- One of two pivots on which a robot's spring can swings between two ears of the frame.
- Datum: the can's middle plane.
- Can: a boss face at 179 mm, with a 50 mm pilot bore sunk to 171 mm and an M16 thread in its floor.
- Ear: outer face at 226 mm. A plain bush, 50 mm bore, fills it from 186 to 226 mm.
- The can is already between the ears when the pivot goes in, from outside.
- Load: the springs pull with up to 41 kN, shared by both pivots. The can swings slowly through about 40°.
- The pair must also keep the can from drifting sideways.
- 600 a year; dusty hall.

Each pivot carries 20.5 kN at the bush's middle, 27 mm outside the boss face. On a 50 mm pin with a 17.5 mm bore that is 20,500 × 27 / 12,090 = 46 MPa. The size follows from the bush, where the pressure is 20,500 / (50 × 40) = 10 MPa.

The pin is turned from heat-treated 42CrMo4 to 49.95 mm. It slides through the bush and 8 mm into the can's pilot, and an M16 screw through its middle clamps it to the pilot's floor. The screw's head disappears in a 26 mm counterbore.

The pilot is too short and too loose to take the bending, so the screw must: at the pilot's floor it is 20,500 × 35 = 718 N m. The pin's end face, 48.4 mm across with a 17.5 mm bore, stays shut all round with a preload of 718,000 × 8 × 48.4 / (48.4² + 17.5²) = 105 kN. The screw is therefore of class 12.9: at 350 N m and a friction of 0.12 it gives about 135 kN. Class 8.8 would give only some 80 kN, and the joint would gape at full pull.

The outer end is a 78 mm head, 9 mm thick. The shank is 55.2 mm long, so the head stops 0.2 mm short of the ear's face. With one at each side, the can is held sideways yet never pinched. The head's rim is bevelled by 3 mm.

The part in build123d (millimetres):

```python
"""Balancer trunnion. z = 0 is its inner end, on the pilot's floor, 171 mm from the can's middle plane; z points outward."""

import math
from typing import NamedTuple
from build123d import *

STOCK = 4
SLIP = 0.05
LEAD = 0.8
GROOVE_W = 3
GROOVE_H = 2
PITCH = {3: 0.5, 4: 0.7, 5: 0.8, 6: 1, 8: 1.25, 10: 1.5, 12: 1.75, 16: 2, 20: 2.5, 24: 3}
CLEAR = {3: 3.4, 4: 4.5, 5: 5.5, 6: 6.6, 8: 9, 10: 11, 12: 13.5, 16: 17.5, 20: 22, 24: 25}
HEAD_D = {3: 5.5, 4: 7, 5: 8.5, 6: 10, 8: 13, 10: 16, 12: 18, 16: 24, 20: 30, 24: 46}  # ISO 4762; M24: over the washer
PIN_FLOAT = 0.5
WAYS = {"+X": (1, 0, 0), "-X": (-1, 0, 0), "+Y": (0, 1, 0), "-Y": (0, -1, 0), "+Z": (0, 0, 1), "-Z": (0, 0, -1)}
CENTRE = ((0, 0),)
UP = (Align.CENTER, Align.CENTER, Align.MIN)
CUT = Mode.SUBTRACT


def polar(r, angle, about=(0, 0)):
    return about[0] + r * math.cos(math.radians(angle)), about[1] + r * math.sin(math.radians(angle))


def ring(d, count, first=0, about=(0, 0)):
    return tuple(polar(d / 2, first + 360 * k / count, about) for k in range(count))


def outline(circles):
    """The face that a taut band wraps round circles, given anticlockwise."""
    with BuildSketch() as sketch:
        if len(circles) == 1:
            with Locations(circles[0][:2]):
                Circle(circles[0][2])
        else:
            pairs = list(zip(circles, circles[1:] + circles[:1]))
            out = [math.degrees(math.atan2(b[1] - a[1], b[0] - a[0]) - math.acos((a[2] - b[2]) / math.dist(a[:2], b[:2]))) for a, b in pairs]
            with BuildLine():
                for k, (a, b) in enumerate(pairs):
                    middle = out[k - 1] + (out[k] - out[k - 1]) % 360 / 2
                    ThreePointArc(*(polar(a[2], angle, a) for angle in (out[k - 1], middle, out[k])))
                    Line(polar(a[2], out[k], a), polar(b[2], out[k], b))
            make_face()
    face = sketch.face()
    return face if face.normal_at().Z > 0 else -face


class Flat(NamedTuple):
    """An open joint face, w by h."""
    name: str
    on: Plane
    w: float
    h: float
    at: tuple = CENTRE


class Groove(NamedTuple):
    """For an O-ring in a joint face, along the rim of `path`."""
    name: str
    on: Plane
    path: Face
    at: tuple = CENTRE


class Slot(NamedTuple):
    """A reamed hole `w` across, milled longer by PIN_FLOAT each way along the plane's x."""
    name: str
    on: Plane
    w: float
    depth: float
    at: tuple = CENTRE


class Holes(NamedTuple):
    """kind: drill, ream, flat (a counterbore) or tap. `depth` is that of the full diameter or thread."""
    name: str
    on: Plane
    at: tuple
    d: float
    depth: float
    kind: str = "drill"
    through: bool = False
    over: float = 0.5
    fine: float = 0

    @property
    def pitch(self):
        return self.fine or PITCH[self.d]

    @property
    def drill(self):
        return {"tap": lambda: round(self.d - self.pitch + 0.01, 1), "ream": lambda: self.d - (0.2 if self.d <= 13 else 0.5)}.get(self.kind, lambda: self.d)()

    @property
    def drilled(self):
        return self.depth + (2 * self.pitch if self.kind == "tap" else 0.5 if self.kind == "ream" else 0)

    def section(self):
        r, c = self.d / 2, self.drill / 2
        if self.through or self.kind == "flat":
            return [(0, self.over), (r, self.over), (r, -self.depth), (0, -self.depth)]
        if self.kind == "tap":
            return [(0, self.over), (r, self.over), (r, -self.depth), (c, -self.depth), (c, -self.drilled), (0, -self.drilled - 0.6 * c)]
        return [(0, self.over), (r, self.over), (r, -self.drilled), (0, -self.drilled - 0.6 * r)]

    def from_behind(self):
        return flipped(self, -self.depth)


def flipped(feature, offset=0):
    """The same points, on the plane at that offset that looks the other way."""
    on = feature.on.offset(offset)
    return feature._replace(on=Plane(on.origin, x_dir=on.x_dir, z_dir=-on.z_dir), at=tuple((x, -y) for x, y in feature.at))


class Bolts(NamedTuple):
    """Screws across a joint face, whose normal looks toward their heads; `sink` is the counterbore's depth."""
    name: str
    on: Plane
    at: tuple
    m: int
    length: int
    grip: float
    sink: float = 0
    washer: float = 0

    def clearance(self):
        return Holes(self.name, self.on.offset(self.grip), self.at, CLEAR[self.m], self.grip, through=True)

    def counterbore(self):
        return Holes(self.name, self.on.offset(self.grip + self.sink), self.at, HEAD_D[self.m] + 2, self.sink, "flat")

    def passage(self):
        return [self.counterbore(), self.clearance()] if self.sink else [self.clearance()]

    def tapped(self, wall=0):
        return Holes(self.name, self.on, self.at, self.m, wall or math.ceil(self.length - self.grip - self.washer + 1.5 * PITCH[self.m]), "tap", bool(wall))


def sized(points, d):
    return tuple((x, y, d) for x, y in points)


EAR_FACE = 226
CAN_BOSS = 179
WRAPPED_BUSH_BORE = 50  # shaft diameter
ROD_D = WRAPPED_BUSH_BORE
PIVOT_SINK = 8
PIVOT_L = EAR_FACE - CAN_BOSS + PIVOT_SINK + 0.2
PIVOT_BOLT = Bolts("trunnion screw", Plane.XY, CENTRE, 16, 70, 48)


def polygon(points, on=Plane.XY):
    """A face through corners (u, v), rounded where a corner has a radius as well."""
    with BuildSketch() as sketch:
        Polygon(*(p[:2] for p in points), align=None)
        for p in points:
            if len(p) > 2:
                fillet(sketch.vertices().sort_by_distance((*p[:2], 0))[0], p[2])
    face = sketch.face()
    return on * (face if face.normal_at().Z > 0 else -face)


def turned(profile, on=Plane.XY, mode=Mode.ADD):
    """Revolves (radius, height) about the plane's normal."""
    return revolve(polygon(profile, Plane(on.location * Plane.XZ.location)), Axis(on.origin, on.z_dir), mode=mode)


def machine(*cuts):
    tools = []
    for cut in cuts:
        with BuildPart() as tool:
            if isinstance(cut, Flat):
                Box(cut.w, cut.h, STOCK + 2, align=UP)
            elif isinstance(cut, Groove):
                outer, inner = (Face(cut.path.outer_wire().offset_2d(side * GROOVE_W / 2)) for side in (1, -1))
                extrude(outer - inner, GROOVE_H, dir=WAYS["-Z"])
            elif isinstance(cut, Slot):
                extrude(outline(sized(ring(2 * PIN_FLOAT, 2), cut.w / 2)), cut.depth, dir=WAYS["-Z"])
            else:
                turned(cut.section())
        tools += [cut.on.location * Pos(*at) * tool.solid() for at in cut.at]
    if tools:
        add(tools, mode=CUT)


def lathed(profile, *cuts):
    with BuildPart() as piece:
        turned(profile)
        machine(*cuts)
    return piece.part


def lead_in(r, z, way):
    """A shaft's end at z, chamfered; the shaft goes on that way."""
    return ((r - LEAD, z), (r, z + way * LEAD))[::way]


PIVOT_PIN = ((CLEAR[16] / 2, 0), *lead_in((ROD_D - SLIP) / 2, 0, 1), ((ROD_D - SLIP) / 2, PIVOT_L), (39, PIVOT_L), (39, PIVOT_L + 6), (36, PIVOT_L + 9), (13, PIVOT_L + 9), (13, PIVOT_BOLT.grip), (CLEAR[16] / 2, PIVOT_BOLT.grip))

result = lathed(PIVOT_PIN)
```
